- The upper bearing of a swivelling faucet spout, which also keeps the spout from lifting out.
- Datum: the body's top face, z = 0, a flat ring between Ø20 and Ø22.4.
- Spout spigot: groove Ø16.8 from z = -0.15 to 5.0. The metal on both sides of it is Ø18.6, and the ring has to get past that from below.
- Retaining nut, fixed to the body and already on the spigot when the ring is fitted: hole Ø20.6 from z = 1.65 to 5; below that, an M24 × 1 female thread.
- The spout turns by hand, many times a day, with a little grease.
- Loads: 1,150 N sideways in abuse; 980 N upward at proof pressure; 100 N down.
- Damp, up to 60 °C.
- Yearly need: 8,000.

The ring must open to pass an 18.6 mm spigot and then close to 16.8 mm, so it is slit, with a 1.2 mm gap. Acetal is springy enough for that and slides well on brass. Injection moulding makes the flange and slit in one go.

The sleeve is 20.4 mm outside, 0.1 mm clear all round in the nut's hole. That hole keeps the ring from opening again. The sleeve bears over about 2.85 mm of height, so the abuse load gives 1,150 / (20.4 × 2.85) = 20 MPa.

A flange of Ø22.4 × 1.5 mm lies between the body and the nut's lip, with 0.15 mm to spare. It stops the spout from lifting and clears the nut's thread.

The ring is 5 mm high in a 5.15 mm groove, so the spout's total lift is 0.3 mm. The sleeve's top edge is chamfered to enter the nut.

CAD program (FreeCAD, mm):

```python
"""Split ring."""

import FreeCAD as App
import Part
from FreeCAD import Vector

EDGE = 0.3
BOSS_Z = 22
BOSS_TOP = 35
NUT_H = 18
NUT_HOLE = 20.6
RING_H, RING_GAP = BOSS_Z + NUT_H - BOSS_TOP, 1.2  # the split ring lines the nut's hole, which keeps it shut
RING_D = 22.4
RING_T = 1.5
RING_BORE = 16.8
RING_PLAY = 0.2

sleeve = NUT_HOLE - RING_PLAY

slit = Part.makeBox(RING_GAP, RING_D, RING_D, Vector(-RING_GAP / 2, -RING_D, -RING_D / 2))

profile = Part.makePolygon([
    Vector(RING_BORE / 2, 0, 0),
    Vector(RING_D / 2, 0, 0),
    Vector(RING_D / 2, 0, RING_T),
    Vector(sleeve / 2, 0, RING_T),
    Vector(sleeve / 2, 0, RING_H - 0.5),
    Vector(sleeve / 2 - EDGE, 0, RING_H),
    Vector(RING_BORE / 2, 0, RING_H),
    Vector(RING_BORE / 2, 0, 0),
])

ring = Part.Face(profile).revolve(Vector(0, 0, 0), Vector(0, 0, 1), 360)
result = ring.cut(slit)
Part.show(result)
```
